A laboratory heater holds glass tubes in an aluminium block that lifts out of a bay. This part is the bay's floor and brings heat to the block. Datum: centre of its top face, y rearward.

- Block: flat underside 152 x 95 mm, loose, 27 N with tubes.
- Heater bonded beneath: 152 x 99 mm, 200 W, with a 24 mm wide gap at the cut-out. Tubes must stay within 2 K.
- Bay wall on top: flat foot 167 x 110.5 mm outside, 4 mm wide, corners R7.5; 3.4 mm holes at (0, ±58.5) and (±86.75, ±34).
- O-ring 166 x 2 mm under that foot; spills must not get below.
- Beneath: sensor, 3.2 mm hole, at (0, -4); cut-out, likewise, at (0, 18) and (0, 42); earth terminal, 4.3 mm hole, at (60, 58).
- Steel box around: 184.5 x 128 mm inside.
- Up to 175 °C; 1,500 a year.

The plate must spread 200 W evenly and still seal the bay. I mill it from 6061 aluminium, which conducts well, and cut the block's seat and the O-ring's groove from one zero.

It is 8 mm thick. At the heater's gap, heat travels 12 mm sideways. With 200 W / 0.014 m² = 14,000 W/m², that costs 14,000 x 0.012² / (2 x 167 x 0.008) = 0.8 K, within the 2 K. The thickness also leaves 1.7 mm of metal above the blind M3 holes for sensor and cut-out, so nothing pierces the floor inside the seal.

The groove, 2.6 mm wide and 1.55 mm deep, squeezes the 2 mm cord by 22 % and leaves a fifth of its section free for the rubber to swell.

Six M3 threads and the M4 earth thread go right through, in lugs outside the seal. A full border would only add metal to heat. The lugs' inside corners, R5.5, let a 10 mm cutter pass. The surface stays bare, so the earth terminal meets metal.

The model, in CadQuery:

```python
"""Heating plate. Here z = 0 is its underside, 8 mm below the brief's datum."""

import math
import cadquery as cq

PLATE_W = 167
PLATE_D = 110.5
PLATE_R = 7.5
PLATE_T = 8
LINER_FOOT = 4
LUG_W = 12
LUG_OUT = 3.25
LUG_END = 3.5
GROOVE_W = 2.6
GROOVE_DEPTH = 1.55
SENSOR = (0, -4)
CUTOUT = (0, 30)
CUTOUT_PITCH = 24
EARTH = (60, 58)
TAP_DEPTH = 5.3
PLATE_TAPS = [SENSOR, *[(CUTOUT[0], CUTOUT[1] + s * CUTOUT_PITCH / 2) for s in (-1, 1)]]


def rod(d, length, spots):
    return cq.Workplane("XY").pushPoints(spots).circle(d / 2).extrude(length)


def plate_less(inset):
    """Width, depth and corner radius that far inside the plate's edge."""
    return PLATE_W - 2 * inset, PLATE_D - 2 * inset, PLATE_R - inset


def rounded_block(w, d, r, bottom, height):
    return (
        cq.Workplane("XY", origin=(0, 0, bottom))
        .rect(w, d)
        .extrude(height)
        .edges("|Z")
        .fillet(r)
    )


LUG_X = PLATE_W / 2 + LUG_OUT
LUG_Y = PLATE_D / 2 + LUG_OUT
LUGS = [(0, LUG_Y), (0, -LUG_Y), *[(x, y) for x in (-LUG_X, LUG_X) for y in (-34, 34)]]
PLATE_LUGS = [*LUGS, (EARTH[0], LUG_Y)]


def lug(x, y):
    """A rounded tab reaching LUG_END beyond its hole and back into the plate."""
    back = 7 - LUG_END
    if abs(x) == LUG_X:
        tab = rounded_block(14, LUG_W, 1, 0, PLATE_T)
        return tab.translate((x - math.copysign(back, x), y, 0))
    tab = rounded_block(LUG_W, 14, 1, 0, PLATE_T)
    return tab.translate((x, y - math.copysign(back, y), 0))


def at_lug_root(edge):
    """Whether an upright edge is where the side of a lug meets the plate's edge."""
    c = edge.Center()
    on_plate = abs(c.x) < PLATE_W / 2 + 0.01 and abs(c.y) < PLATE_D / 2 + 0.01
    reach = math.hypot(LUG_W / 2, LUG_OUT) + 0.1
    return on_plate and any(math.hypot(c.x - x, c.y - y) < reach for x, y in PLATE_LUGS)


plate = rounded_block(*plate_less(0), 0, PLATE_T)
for x, y in PLATE_LUGS:
    plate = plate.union(lug(x, y))
plate = plate.edges("|Z").filter(at_lug_root).fillet(5.5)

groove_floor = PLATE_T - GROOVE_DEPTH
groove = rounded_block(
    *plate_less((LINER_FOOT - GROOVE_W) / 2), groove_floor, GROOVE_DEPTH
).cut(rounded_block(*plate_less((LINER_FOOT + GROOVE_W) / 2), groove_floor, GROOVE_DEPTH))

result = (
    plate.cut(groove)
    .cut(rod(3, PLATE_T, LUGS))
    .cut(rod(4, PLATE_T, [EARTH]))
    .cut(rod(3, TAP_DEPTH, PLATE_TAPS))
    .cut(rod(2.5, TAP_DEPTH + 1, PLATE_TAPS))
)
```
